A fan wheel with six open blades loses air over its tips. This ring closes them and turns with the wheel at 2,500 rpm.

Axial positions are from the fan's inlet face, increasing downstream.

- Blades: PA6-GF30. Their tips lie on a cone from radius 65.6 at 15 mm to 75.5 at 40 mm, with a step from 70.7 to 71.5 at 30 mm. The ring must end up square to the axis and never come loose.
- Fixed inlet nozzle: ends at 14 mm; its outer radius is 64 mm there and 64.2 mm at 11 mm. Air must not leak back freely between nozzle and ring, yet they may not touch; the parts between them can add up to 0.8 mm of error.
- Fixed barrel: 80 mm inner radius.
- The wheel is balanced in two planes; this ring serves the front one.
- V0, air at -10 to 50 °C.
- Yearly quantity 100,000.

Welding is the surest permanent joint to the blades, and it wants the same resin, so the ring is PA6-GF30 V0. As a plain ring without undercuts it comes from an open-and-shut mould.

The inside follows the tips' cone. The 0.8 mm step at 30 mm stops the blades as their tips melt in, and so sets depth and squareness together.

In front, a collar runs from 11 mm and overlaps the nozzle by 3 mm. Its inner radius of 65.5 mm leaves 1.3 mm, against 0.8 mm of possible error. The wide rim ends at 77.2 mm radius, 2.8 mm inside the barrel.

Spinning hardly loads it. The rim moves at 20 m/s, so the hoop stress is about 1,400 x 20² = 0.6 MPa, and walls of about 2 to 3 mm are enough. Twelve pockets in the front shoulder, 4 mm deep, take balance weights.

The model, in FreeCAD:

```python
"""Shroud."""

import FreeCAD as App
import Part
from FreeCAD import Vector

WALL = 2
SHROUD = [(65.6, 15), (75.5, 40)]
WELD_STEP = [(70.7, 30), (71.5, 30)]
POCKETS = 12  # for balance weights, in each of two planes


def turned(points):
    """A closed profile of (r, z) points, revolved about Z"""
    wire = Part.makePolygon([Vector(r, 0, z) for r, z in points + points[:1]])
    return Part.Face(wire).revolve(Vector(0, 0, 0), Vector(0, 0, 1), 360)


def balance_pockets(r, z, depth):
    """A ring of pockets. The wheel, screwed to its rotor, is balanced to G6.3 with putty in them, which is not drawn"""
    ring = turned([(r - 1, z), (r + 1, z), (r + 0.7, z + depth), (r - 0.7, z + depth)])
    height = 3 * abs(depth)
    web = Part.makeBox(4, 1.2, height, Vector(r - 2, -0.6, z - height / 2))
    webs = [web.rotated(Vector(0, 0, 0), Vector(0, 0, 1), i * 360 / POCKETS) for i in range(POCKETS)]
    return ring.cut(webs)


(r0, z0), (r1, z1) = SHROUD
# its collar runs round the nozzle
shroud = turned([(r0 - 0.1, z0 - 4), (r0 + WALL - 0.2, z0 - 4), (r0 + WALL - 0.1, z0 - 1), (r0 + 5.2, z0 - 1), (r0 + 5.4, z0 + 8),
                 (r1 + WALL - 0.3, z1 - 1.5), (r1 + WALL - 0.3, z1), (r1, z1), *WELD_STEP[::-1], (r0, z0)])
shroud = shroud.cut(balance_pockets(r0 + 3.1, z0 - 1, 4))

result = shroud
Part.show(result)
```
